Design the rocking holder for a riveting punch. Heights are above the punch's tip, which is also the centre of the motion.

- Above it is a fixed bronze cup: spherical face of radius 105 mm about the tip, 71 mm across at the rim, with a 30 mm hole through the middle, 31 mm at the face, that widens from 108 mm up to 42 mm across at 120 mm and stays so above, and a grease groove 1.5 mm wide at 45 mm across.
- A spherical bearing drives the holder at 143 mm: ring 16 mm across and 5 wide, ball 13 mm. The driving peg reaches down to 138 mm.
- The punch is 12 mm thick, with its top at 98 mm, kept by a magnet of 8 x 3 mm.
- A coil spring, 35 mm inside, pushes up from below.

The holder tilts 3.6° every way at 1,400 rpm. The punch presses with 12 kN, and the drive pushes sideways with 700 N. Greased, up to 115 °C. Twenty a year.

Everything turns about the tip, so the back is a ground sphere of 105 mm radius that fits the cup. At 3.6° its edge moves 6.3 mm sideways; a head 58 mm across then stays inside the 71 mm rim. Less the hole and the groove, it bears 12,000 / 1,675 = 7.2 MPa.

The stem is 20 mm thick at the top, for a 2 mm wall round the bearing's ring. Where it passes the cup it would strike: 10 + 6.5 mm is more than the hole's 15 mm radius. So it narrows to 15 mm there, with 1.5 mm fillets. The side force bends that neck with 700 x 37 / 331 = 78 MPa.

Below, a 33 mm step centres the spring, and the bore through the 20 mm snout takes in 18 mm of the punch. The magnet sits 0.1 mm deeper, so that steel takes the force.

O1 tool steel is turned from both ends, hardened, and ground on the sphere and in both seats.

The model, in build123d:

```python
"""Tool holder. z points up, and the punch's tip lies at z = -204: add 204 for heights above the tip."""

from math import sqrt
from build123d import *

M7 = 0.01
PUNCH_D, PUNCH_TIP, PUNCH_SEAT, PUNCH_SHANK = 12, -204, -106, 18
CUP_R = 105
HOLDER_D, HOLDER_UNDER, HOLDER_STEM, HOLDER_TOP, HOLDER_SNOUT = 58, -108, 20, -56, 20
HOLDER_NECK, HOLDER_NECK_TOP, ROOT_R = 15, -84, 1.5
SPRING_D = 40
SPRING_WIRE = 2.5
BALL_Z = -61
BALL_D = 13
BALL_RING = (16, 5)
LEAD_IN = 0.5
UP = (0, 0, 1)
DOWN = (0, 0, -1)
HANGING = (Align.CENTER, Align.CENTER, Align.MAX)


def on_z(points, z, out=UP):
    """Places on a face square to z; each one's own z points out of the face."""
    return [Plane((x, y, z), z_dir=out).location for x, y in points]


def drill(places, d, depth):
    with Locations(*places):
        Cylinder(d / 2, depth, align=HANGING, mode=Mode.SUBTRACT)


def seat(places, d, depth):
    """A bore with a lead-in."""
    drill(places, d, depth)
    with Locations(*places):
        Cone(d / 2, d / 2 + LEAD_IN, LEAD_IN, align=HANGING, mode=Mode.SUBTRACT)


def section(contour, plane=Plane.XZ):
    """Half section of a round piece from (diameter, z) points; a third number is the radius of the arc that leads to the point."""
    points = [(p[0] / 2, p[1]) for p in contour]
    with BuildSketch(plane) as sketch:
        with BuildLine():
            for start, end, given in zip([points[-1], *points], points, contour):
                if len(given) == 3:
                    RadiusArc(start, end, given[2])
                elif start != end:
                    Line(start, end)
        make_face()
    return sketch.sketch


def start(d, z, way=-1, c=LEAD_IN):
    """The chamfer at the top of an outside (way -1) or a bore (way 1)."""
    return [(d + 2 * way * c, z), (d, z - c)]


def finish(d, z, way=-1, c=LEAD_IN):
    return [(d, z + c), (d + 2 * way * c, z)]


def root(d, z, way=1, r=1):
    """The fillet where a diameter meets the shoulder below it (way 1) or above it (way -1)."""
    return [(d, z + r), (d + 2 * r, z, -r)] if way > 0 else [(d + 2 * r, z), (d, z - r, -r)]


def round_section(outside, inside):
    back = [(*p[:2], *([-q[2]] if len(q) == 3 else [])) for p, q in zip(inside[::-1], [(0, 0), *inside[::-1]])]
    return section([*outside, *back])


def on_cup(d):
    return PUNCH_TIP + sqrt(CUP_R**2 - (d / 2) ** 2)


SPRING_BORE = SPRING_D - 2 * SPRING_WIRE
HOLDER_END = PUNCH_SEAT - PUNCH_SHANK
HOLDER_BACK = on_cup(HOLDER_STEM)
HOLDER_WAIST = [(HOLDER_STEM, HOLDER_NECK_TOP), *root(HOLDER_NECK, HOLDER_NECK_TOP, -1, ROOT_R), *root(HOLDER_NECK, HOLDER_BACK, 1, ROOT_R)]
HOLDER_OUT = [*start(HOLDER_STEM, HOLDER_TOP, c=0.3), *HOLDER_WAIST, (HOLDER_STEM, HOLDER_BACK), (HOLDER_D, on_cup(HOLDER_D), CUP_R), (HOLDER_D, HOLDER_UNDER),
              *root(SPRING_BORE - 2, HOLDER_UNDER, -1), (SPRING_BORE - 2, HOLDER_UNDER - 3), *root(HOLDER_SNOUT, HOLDER_UNDER - 3, -1), *finish(HOLDER_SNOUT, HOLDER_END)]
BALL_SEAT, MAGNET, MAGNET_SINK = BALL_Z - BALL_RING[1] / 2, (8, 3), 0.1  # the punch bears on steel, not on the magnet


def solid_through(outside):
    return [(0, outside[0][1]), (0, outside[-1][1])]


with BuildPart() as part:
    revolve(round_section(HOLDER_OUT, solid_through(HOLDER_OUT)), Axis.Z)
    drill(on_z([(0, 0)], HOLDER_TOP), BALL_RING[0] - M7, HOLDER_TOP - BALL_SEAT)
    drill(on_z([(0, 0)], HOLDER_TOP), BALL_D, HOLDER_TOP - BALL_SEAT + 6)
    seat(on_z([(0, 0)], HOLDER_END, DOWN), PUNCH_D, PUNCH_SHANK)
    drill(on_z([(0, 0)], HOLDER_END, DOWN), MAGNET[0] + 0.1, PUNCH_SHANK + MAGNET_SINK + MAGNET[1])

result = part.part
```
